Each ball nut of a CNC gantry sits in a housing that is screwed to a flat plate, and the gap between the two varies from 0.2 to 1.8 mm, 1 mm nominally. This piece fills it, one on each side of the screw. It must suit both housings: one has a face 62 mm wide and 58 mm long with rows of M6 screws 25 mm from its middle, the other 52 by 40 mm with rows of M5 screws 20 mm from its middle. In each row two screws stand 24 mm apart. The housing is already on its ball screw when the gap is measured, so the filler goes in from the end of a row. Thrust across the joint peaks at 4.5 kN. That makes 240 sets a year.

The filler must be hard, flat and available in fine steps. Stainless 304 comes as thin sheet in many gauges and doesn't rust between aluminium faces. I laser cut it and tumble off the burr, because a burr would falsify the height.

One outline serves both housings. It is 40 mm long, the length of the shorter one, and 12 mm wide, since both rows lie 6 mm from the housing's side. The nominal piece is 1 mm thick, and thinner leaves of the same outline make up the other heights.

A slot 6.6 mm wide, open at one end, runs past both screw places. The shim slides in along the row with the housing in position, and the slot clears M5 as well as M6. The closed end leaves 4.7 mm of metal that ties the two legs together.

The model, in FreeCAD:

```python
"""Nut shim. Slides in along one row of a nut housing's screws, open end first."""

import FreeCAD as App
import Part
from FreeCAD import Vector

CLEAR = {3: 3.4, 4: 4.5, 5: 5.5, 6: 6.6, 8: 9}
HOUSING_ROWS = 24
SHIM_W, SHIM_L, SHIM_T, SHIM_R = 12, 40, 1, 1  # packs of 0.2 to 1.8 line each nut up with its screw

# a pack of leaves as one piece of its nominal thickness
shim = Part.makeBox(SHIM_W, SHIM_L, SHIM_T, Vector(-SHIM_W / 2, -SHIM_L / 2, 0))
corners = [e for e in shim.Edges if abs(e.BoundBox.ZLength - SHIM_T) < 0.01]
shim = shim.makeFillet(SHIM_R, corners)

# slot, round at its closed end and running out past the open one
r = CLEAR[6] / 2
y_end = -HOUSING_ROWS / 2
y_open = SHIM_L
p1 = Vector(-r, y_open, 0)
p2 = Vector(-r, y_end, 0)
p3 = Vector(r, y_end, 0)
p4 = Vector(r, y_open, 0)
outline = Part.Wire([
    Part.LineSegment(p1, p2).toShape(),
    Part.Arc(p2, Vector(0, y_end - r, 0), p3).toShape(),
    Part.LineSegment(p3, p4).toShape(),
    Part.LineSegment(p4, p1).toShape(),
])
slot = Part.Face(outline).extrude(Vector(0, 0, SHIM_T))

result = shim.cut(slot).removeSplitter()
Part.show(result)
```
